- Joins a robot's cast upper arm to the shoulder housing, so that the arm can be taken off for repair.
- Datum: plane of the joining screws, z = 0, with z into the arm.
- Housing socket: bore 120 mm, from its floor at z = −6 to its mouth at z = 9. Twelve radial M5 screws at 7.5° + 30°k reach 10.3 mm into the part.
- Arm: bonding bore 123 mm from z = 10 to 31, ending at a flange with six M4 threads on a 109 mm circle, at 22.5° + 60°k. M4 × 35 screws enter it by 7 mm.
- A 3 mm dowel at radius 56.5 mm, 0°, clocks the part at each end.
- A cable bundle about 6 mm thick passes through and is tied to an M3 spacer near the middle.
- Peak moment 433 N·m. 1,000 a year.

The screws come out each time the arm is taken off, so the threads need a strong alloy: 7075-T6, turned, then drilled in a jig.

The spigot is 119.92 mm in diameter, an easy fit in the socket. Its ring is 16 mm thick at the M5 holes, so threads 12 mm deep stay blind. At 5.8 kN a screw and a friction of 0.2, the twelve hold about 12 × 1.16 kN × 60 mm × 0.64 = 530 N·m in bending, against 433.

Behind it the seat grows to 122.9 mm, leaving 0.05 mm all round for adhesive, and stops on the arm's flange at z = 31. The M4 heads sink 9 mm into the front face, midway between the radial holes, and clamp 28 mm of metal.

Inside, the part is hollowed to save weight. A 5 mm web remains at the front, with a 22 mm cable hole and, beside it, the hole for the spacer. Pressed dowels sit in 2.98 mm holes.

The model, in CadQuery:

```python
"""Large link end."""

from math import cos, radians, sin
import cadquery as cq

PITCH = {4: 0.7, 5: 0.8}
CLEAR = {4: 4.5, 5: 5.5}
SPOT = {4: 7.5, 5: 9}
POINT = 0.3  # length of a drill's point, in diameters
SPIGOT_PLAY = 0.04

radius, band, screw, length, count, spigot, nose = 70.5, 10, 5, 14, 12, 60, 4
phase, link_seat = 0.25, 26
lip = radius - screw - 1.5  # outside of the socket's lip
floor = -band / 2 - 1
mouth = band / 2 + nose
seat = lip - 0.3  # flats under the heads
pin = spigot - 3.5  # clocking dowel
angles = [(k + phase) * 360 / count for k in range(count)]
link_bore = spigot - 10
link_circle, link_angles = spigot - 5.5, [a + 180 / count for a in angles[::2]]  # screws that hold a link end in its link
thread = round(length - (seat - spigot) + 2 * PITCH[screw])

PIN = 3
PIN_DEPTH = 6
TIGHT = 0.02
LINK_GRIP = 28
LINK_WEB, LINK_HOLE, TIE_POST = 5, 22, 14.5  # web with its cable hole, and the post that the cable is tied to


def polar(radius, angle):
    return radius * cos(radians(angle)), radius * sin(radians(angle))


def turned(profile):
    return cq.Workplane("XZ").polyline(profile).close().revolve(360, (0, 0), (0, 1))


def drilled(d, depth):
    return turned([(0, 1), (d / 2, 1), (d / 2, -depth), (0, -depth - POINT * d)])


def tapped(m, depth):
    core, floor = m - PITCH[m], depth + 2 * PITCH[m]
    return turned([(0, 0.5), (m / 2, 0.5), (m / 2, -depth), (core / 2, -depth), (core / 2, -floor), (0, -floor - POINT * core)])


step, end, inside = mouth + 1.5, band / 2 + link_seat, spigot - thread - 4
hole, outer, rim, web = LINK_HOLE / 2, spigot - SPIGOT_PLAY, spigot + 1.45, floor + LINK_WEB

part = turned([
    (hole, floor + 1), (hole + 1, floor),
    (outer - 0.6, floor), (outer, floor + 0.6),
    (outer, step),
    (rim - 0.3, step), (rim, step + 0.3),
    (rim, end - 0.6), (rim - 0.6, end),
    (link_bore + 0.5, end), (link_bore, end - 0.5),
    (link_bore, step),
    (inside, step - 4),
    (inside, web),
    (hole + 1, web), (hole, web - 1),
])

# threads around the spigot
spoke = tapped(screw, thread).rotate((0, 0, 0), (0, 1, 0), 90).translate((spigot, 0, 0))
for a in angles:
    part = part.cut(spoke.rotate((0, 0, 0), (0, 0, 1), a))

# clocking dowels at both ends
dowel = drilled(PIN - TIGHT, PIN_DEPTH)
part = part.cut(dowel.rotate((0, 0, 0), (1, 0, 0), 180).translate((pin, 0, floor)))
part = part.cut(dowel.translate((pin, 0, end)))

# link screws, with their heads sunk from below
link_screws = cq.Workplane("XY", origin=(0, 0, floor)).pushPoints([polar(link_circle, a) for a in link_angles])
part = part.cut(link_screws.circle(SPOT[4] / 2).extrude(end - floor - LINK_GRIP))
part = part.cut(link_screws.circle(CLEAR[4] / 2).extrude(end - floor))

# cable tie hole through the web
part = part.cut(cq.Workplane("XY", origin=(TIE_POST, 0, floor)).circle(3 / 2).extrude(LINK_WEB))

result = part
```
